When the dredge's pump lands on the bed, the hoist rope goes slack and could jump out of the sheave. Two bars across the sheave's housing must prevent it.

From the sheave's centre, the bars lie 67 mm up and 95 mm to the front and to the back. The rim is 206 mm in diameter and the rope is 10 mm thick. The gap at the rim should be no more than a third of the rope, yet the sheave must turn freely. The housing has two side plates, 10 mm thick and 76 mm apart, with a 9 mm hole at each bar. The bars should also hold the plates at that distance. They must come out when the rope is changed. Expect wet grit and the odd rub from the rope. We build 40 a year.

The hole positions put each bar's axis √(95² + 67²) = 116.2 mm from the sheave's centre. With a 20 mm bar, the gap to the rim is 116.2 - 10 - 103 = 3.2 mm. That is just under a third of the rope, and enough for the sheave to run clear.

I cut the bar from stainless 304, because the rope would soon rub off paint or zinc. It is faced to 76 mm, so that it spaces the side plates as well.

Each end has an M8 thread 20 mm deep. An M8 × 25 bolt through the 10 mm plate uses up to 15 mm of it. The two holes leave solid metal in the middle. Ends are chamfered 1 mm.

CAD program (CadQuery, mm):

```python
"""Rope guard."""

import cadquery as cq

PITCH = {3: 0.5, 4: 0.7, 5: 0.8, 6: 1, 8: 1.25, 10: 1.5, 12: 1.75, 16: 2}  # ISO 261 coarse
CHEEK_GAP = 76
GUARD_D = 20


def tapped(body, end, size, depth):
    """Blind tapped holes, drilled three pitches deeper than their thread."""
    return (
        body.faces(end).workplane()
        .hole(size, depth)
        .faces(end).workplane()
        .hole(size - PITCH[size], depth + 3 * PITCH[size])
    )


d = GUARD_D
length = CHEEK_GAP
size = 8

bar = cq.Workplane("XY").circle(d / 2).extrude(length).edges("%CIRCLE").chamfer(1)
for end in ("<Z", ">Z"):
    bar = tapped(bar, end, size, 2.5 * size)

result = bar
```
